Customers bolt their tools to this plate, the moving face of a guided air cylinder. Its front must offer four M4 threads on 48 x 14 mm and two 3 mm pin holes 23 mm apart, centred on the piston rod, with nothing standing proud. From behind come the 6 mm piston rod in the centre, tapped M3, and two 7.95 mm guide rods 20.5 mm to either side, tapped M5. The mounting surface lies 13 mm below the rods' axis and the plate must pass over it. Tools load it with 14 N sideways; at the end stops the piston rod's joint sees 750 N.

The thickness is a stack: 3.7 mm to sink a low-head M5 bolt, 2.3 mm of steel under it and a 1 mm seat for the guide rod, 7 mm in all. An ordinary 5 mm head sunk as far below the face would leave only 0.8 mm under it.

The guide rods are located by 8 mm seats at their exact pitch. The piston rod is not: its M3 bolt passes a 3.4 mm hole, so the rod can settle on its own line before it is clamped. Under that bolt's head the end blow gives 750 / 14.7 = 51 MPa, easy for S235.

The plate is 56 x 22 mm, which holds both hole patterns and passes 2 mm above the mounting surface. It is milled from cold-drawn flat bar, with seats and holes cut in one clamping so their pitches agree, then nickel plated against rust. Tool and pin holes go right through.

The part in build123d (millimetres):

```python
"""End plate."""

from build123d import *

GUIDE_X = 20.5
THREAD_SINK = 0.2  # countersink beyond a thread's major radius
FIX_X = 11.5
DOWEL_D = 3
DOWEL_SINK = 0.15
PLATE_W, PLATE_H, PLATE_T, PLATE_EDGE = 56, 22, 7, 0.4
TOOL_PATTERN, TOOL_THREAD = (48, 14), 4
GUIDE_SEAT_DEPTH = 1
GUIDE_BOLT_HOLE, GUIDE_CBORE_D, GUIDE_CBORE_DEPTH = 5.5, 9, 3.7
CENTRE_BOLT_HOLE, CENTRE_CBORE_D, CENTRE_CBORE_DEPTH = 3.4, 6.5, 3.3
CBORE_SINK = 0.2
GUIDE_D = 8
UP = (Align.CENTER, Align.CENTER, Align.MIN)
DOWN = (Align.CENTER, Align.CENTER, Align.MAX)


def sunk(d, depth, lead_in):
    """A flat-bottomed hole with a chamfered mouth at the current locations."""
    Cylinder(d / 2, depth, align=DOWN, mode=Mode.SUBTRACT)
    Cone(d / 2, d / 2 + lead_in, lead_in, align=DOWN, mode=Mode.SUBTRACT)


with BuildPart() as plate:
    Box(PLATE_W, PLATE_H, PLATE_T, align=UP)
    chamfer(plate.edges().filter_by(Plane.XY), PLATE_EDGE)
    with Locations((0, 0, PLATE_T)):
        CounterBoreHole(CENTRE_BOLT_HOLE / 2, CENTRE_CBORE_D / 2, CENTRE_CBORE_DEPTH)
        sunk(CENTRE_CBORE_D, CENTRE_CBORE_DEPTH, CBORE_SINK)
        with GridLocations(2 * GUIDE_X, 0, 2, 1):
            CounterBoreHole(GUIDE_BOLT_HOLE / 2, GUIDE_CBORE_D / 2, GUIDE_CBORE_DEPTH)
            sunk(GUIDE_CBORE_D, GUIDE_CBORE_DEPTH, CBORE_SINK)
    back = Plane.XY.rotated((180, 0, 0))
    with Locations(back), GridLocations(2 * GUIDE_X, 0, 2, 1):
        sunk(GUIDE_D, GUIDE_SEAT_DEPTH, DOWEL_SINK)
    with Locations(back, Plane.XY.offset(PLATE_T)):
        with GridLocations(*TOOL_PATTERN, 2, 2):
            sunk(TOOL_THREAD, PLATE_T, THREAD_SINK)
        with GridLocations(2 * FIX_X, 0, 2, 1):
            sunk(DOWEL_D, PLATE_T, DOWEL_SINK)

result = plate.part
```
